Behind the smoked visor of a robot's head, a lamp board draws eyes and a smile. Only the lit lamps may be seen. Design the liner that holds the board and joins helmet, visor and chin.

Datum: the head's upright seam plane; heights from the floor. The head's outside is an oval, with half width and depth ahead of the seam of 137 and 130 at 1,270 high, 202 (cut flat at 194) and 171 at 1,378, 178 and 149 at 1,460, and 105 and 87 at 1,525. Those shells, 3 thick, are glued to it over a 1 mm bead, 20 wide, along the visor's edge, from 1,260 to 1,505 high and back to 52 ahead.

The board is blue, 208 x 124, centred at 1,373, with M3 holes on 196 x 112. Its front is 103.5 ahead and carries 10 mm spacers. Its lamps lie within 93 to each side, 56 below and 41 above its middle.

A frame behind reaches 26 ahead. 150 a year.

The liner follows the shells' inside all round the visor and also offers a flat seat for the board. One black sheet of ABS, vacuum formed to a 2.5 wall, does both. Being black, it disappears behind smoked acrylic and needs no paint.

Its outside lies 4 inside the head's surface: 3 for the shells and 1 for the bead. It runs from 1,238 to 1,530 high and back to 44 ahead of the seam, so it backs the whole bead and stays 18 clear of the frame.

The middle is a recess with sides drafted at 6°. Its flat floor, 226 x 144, has its front face 116 ahead; the rear face, at 113.5, meets the board's spacers. An opening of 196 x 116 in the floor clears all lamps. Its corners are rounded to 22, which leaves 6 of sheet beside each 3.4 screw hole.

The opening also bares the board between the lamps, 196 x 116 of it, and blue there can show through the visor. So with the blue board the liner doesn't hide all but the lit lamps, and the board's designer is asked for a matt black solder mask instead. No white legend may be anywhere on the board's front, because a slanting look reaches past the opening's edge. Its size and holes stay, so the liner fits it as it is. The four M3 screws into its spacers have their heads on the floor's front face, also in sight, so they are of blackened steel.

The part in FreeCAD (millimetres):

```python
"""Face mask. The black liner that helmet, visor and chin are bonded to; the face board is screwed on behind its opening.
z is the height above the floor. The face looks toward -y, and the head's seam lies at y = -14: what is 116 ahead of the seam is at y = -130."""

import math
import FreeCAD as App
import Part
from FreeCAD import Vector

COVER_WALL = 3
DRAFT = math.tan(math.radians(1.2))
HEAD_Y = -14
HEAD_TOP = 1550
HEAD_ROWS = [
    (1194, 34, 34, 32), (1218, 62, 62, 56), (1242, 96, 97, 82), (1270, 137, 130, 113), (1300, 171, 153, 140), (1335, 194, 167, 161),
    (1378, 202, 171, 171), (1420, 196, 166, 167), (1460, 178, 149, 153), (1495, 148, 123, 128), (1525, 105, 87, 92),
    (1540, 68, 56, 60), (1548, 31, 26, 27), (HEAD_TOP, 8, 7, 7)]
BOND_LINE = 1
MASK_WALL, MASK_BACK, MASK_SPAN, WINDOW, WINDOW_Z, WINDOW_Y = 2.5, -58, (1238, 1530), (226, 144, 26), 1373, -130
FACE_OPENING = (196, 116, 22)  # it bares the board's front, which is asked for in matt black
FACE_SCREWS = (196, 112)  # M3, blackened, because their heads are in sight
EAR_X = 194
CLEAR = {3: 3.4, 4: 4.5, 5: 5.5, 6: 6.6, 8: 9}
SIDES = (1, -1)


def grid(across, along):
    return [(x * across / 2, y * along / 2) for y in SIDES for x in SIDES]


def blend(rows, count):
    """Rows on smooth curves through the given ones, which never overshoot."""
    steps = [math.hypot(b[0] - a[0], max(abs(v - u) for u, v in zip(a[1:], b[1:]))) for a, b in zip(rows, rows[1:])]
    rates = [[(v - u) / h for u, v in zip(a, b)] for a, b, h in zip(rows, rows[1:], steps)]
    slopes = [rates[0], *([2 * p * q / (p + q) if p * q > 0 else 0 for p, q in zip(a, b)] for a, b in zip(rates, rates[1:])), rates[-1]]
    out = []
    for f in (i / (count - 1) for i in range(count)):
        s, k = sum(steps) * f, 0
        while k < len(steps) - 1 and s > steps[k]:
            s, k = s - steps[k], k + 1
        t, h = s / steps[k], steps[k]
        out.append([(1 + 2 * t) * (1 - t) ** 2 * a + t * (1 - t) ** 2 * h * p + t * t * (3 - 2 * t) * b + t * t * (t - 1) * h * q
                    for a, b, p, q in zip(rows[k], rows[k + 1], slopes[k], slopes[k + 1])])
    return out


def around(count):
    """Sine and cosine at even steps round a section, none of them on a seam."""
    return [(math.sin(t), math.cos(t)) for t in (2 * math.pi * (k + 0.5) / count for k in range(count))]


def head_section(z, half, front, back):
    return [Vector(half * s, HEAD_Y + ((back + front) / 2 + (back - front) / 2 * c) * c, z) for s, c in around(16)]


def heading(before, here, after):
    """The way that a smooth curve runs at the middle one of three points."""
    a, b = here - before, after - here
    way = a * b.Length ** 2 + b * a.Length ** 2 if a.Length and b.Length else a + b
    return way.normalize()


def bezier(*poles):
    curve = Part.BezierCurve()
    curve.setPoles(list(poles))
    return curve.toShape()


def loop(ring, ways):
    """A closed curve through points, in the directions given there."""
    n = len(ring)
    spans = [(p - ring[k - 1]).Length / 1.5 / (1 + math.sqrt((1 + ways[k].dot(ways[k - 1])) / 2)) for k, p in enumerate(ring)]
    return [bezier(ring[k - 1],
                   ring[k - 1] + ways[k - 1] * min(spans[k], 1.8 * spans[k - 1]),
                   p - ways[k] * min(spans[k], 1.8 * spans[(k + 1) % n]),
                   p) for k, p in enumerate(ring)]


def skin(sections, wall=0.0):
    """A solid lofted through the sections; with wall, the room that far inside it."""
    ways = [[heading(ring[k - 1], p, ring[(k + 1) % len(ring)]) for k, p in enumerate(ring)] for ring in sections]
    wires = []
    for i, ring in enumerate(sections):
        below, above, n = sections[max(i - 1, 0)], sections[min(i + 1, len(sections) - 1)], len(ring)
        up = (ring[n // 3] - ring[0]).cross(ring[2 * n // 3] - ring[0]).normalize()
        ring = [p - heading(below[k], p, above[k]).cross(ways[i][k]).normalize() * wall for k, p in enumerate(ring)]
        if i in (0, len(sections) - 1):  # the ends stay flat
            level = sum(p.dot(up) for p in ring) / n
            ring = [p + up * (level - p.dot(up)) for p in ring]
        wires.append(Part.Wire(loop(ring, [(way + up * heading(ring[k - 1], ring[k], ring[(k + 1) % n]).dot(up)).normalize()
                                           for k, way in enumerate(ways[i])])))
    return Part.makeLoft(wires, True, False, False, 8)


def slab(x=(-500, 500), y=(-700, 500), z=(0, 1600)):
    return Part.makeBox(x[1] - x[0], y[1] - y[0], z[1] - z[0], Vector(x[0], y[0], z[0]))


def rounded(size, y):
    """An upright rectangle with round corners, about the window's centre."""
    w, h, r = size[0] / 2, size[1] / 2, size[2]
    c = r * (1 - math.sqrt(0.5))

    def at(x, z):
        return Vector(x, y, WINDOW_Z + z)

    return Part.Wire([
        Part.LineSegment(at(r - w, -h), at(w - r, -h)).toShape(),
        Part.Arc(at(w - r, -h), at(w - c, c - h), at(w, r - h)).toShape(),
        Part.LineSegment(at(w, r - h), at(w, h - r)).toShape(),
        Part.Arc(at(w, h - r), at(w - c, h - c), at(w - r, h)).toShape(),
        Part.LineSegment(at(w - r, h), at(r - w, h)).toShape(),
        Part.Arc(at(r - w, h), at(c - w, h - c), at(-w, h - r)).toShape(),
        Part.LineSegment(at(-w, h - r), at(-w, r - h)).toShape(),
        Part.Arc(at(-w, r - h), at(c - w, c - h), at(r - w, -h)).toShape()])


def tapered(y, size, depth, draft, edge):
    """A block with round corners that widens by its draft from its face, at y, toward -y; the face's edge is rounded."""
    block = Part.makeLoft([rounded(grown(size, d * math.tan(math.radians(draft))), y - d) for d in (0, depth)], True, True)
    rim = [e for e in block.Edges if all(abs(v.Y - y) < 1e-3 for v in e.Vertexes)]
    return block.makeFillet(edge, rim)


def grown(size, by):
    return (size[0] + 2 * by, size[1] + 2 * by, size[2] + by)


def inset(wall, draft):
    """How far the outline of a drafted block's face moves when the whole block loses a wall."""
    return wall * math.tan(math.radians(45 - draft / 2))


def head_body(wall=0.0):
    body = skin([head_section(*row) for row in blend(HEAD_ROWS, 20)], wall)
    # flats for the ears, with draft both ways from the seam
    side = [(EAR_X - wall - abs(y) * DRAFT, HEAD_Y + y) for y in (-200, 0, 200)]
    corners = [Vector(x, y, 0) for x, y in side + [(-x, y) for x, y in side[::-1]]]
    flats = Part.Face(Part.makePolygon(corners + corners[:1])).extrude(Vector(0, 0, HEAD_TOP + 10))
    return body.common(flats)


def mask_body(wall=0.0):
    recess = tapered(WINDOW_Y + wall, grown(WINDOW, inset(wall, 6)), 90, 6, 3 + wall)
    return head_body(COVER_WALL + BOND_LINE + wall).cut(recess)


def holes(spots, d, depth=30):
    """Round holes square to the window, as far before it as behind it."""
    return [Part.makeCylinder(d / 2, 2 * depth, Vector(x, WINDOW_Y - depth, WINDOW_Z + z), Vector(0, 1, 0)) for x, z in spots]


mask = mask_body().common(slab(y=(-300, MASK_BACK), z=MASK_SPAN))
mask = mask.cut(mask_body(MASK_WALL))
opening = Part.Face(rounded(FACE_OPENING, WINDOW_Y + 2 * MASK_WALL)).extrude(Vector(0, -4 * MASK_WALL, 0))
mask = mask.cut(opening)
mask = mask.cut(holes(grid(*FACE_SCREWS), CLEAR[3], 6))

result = mask
Part.show(result)
```
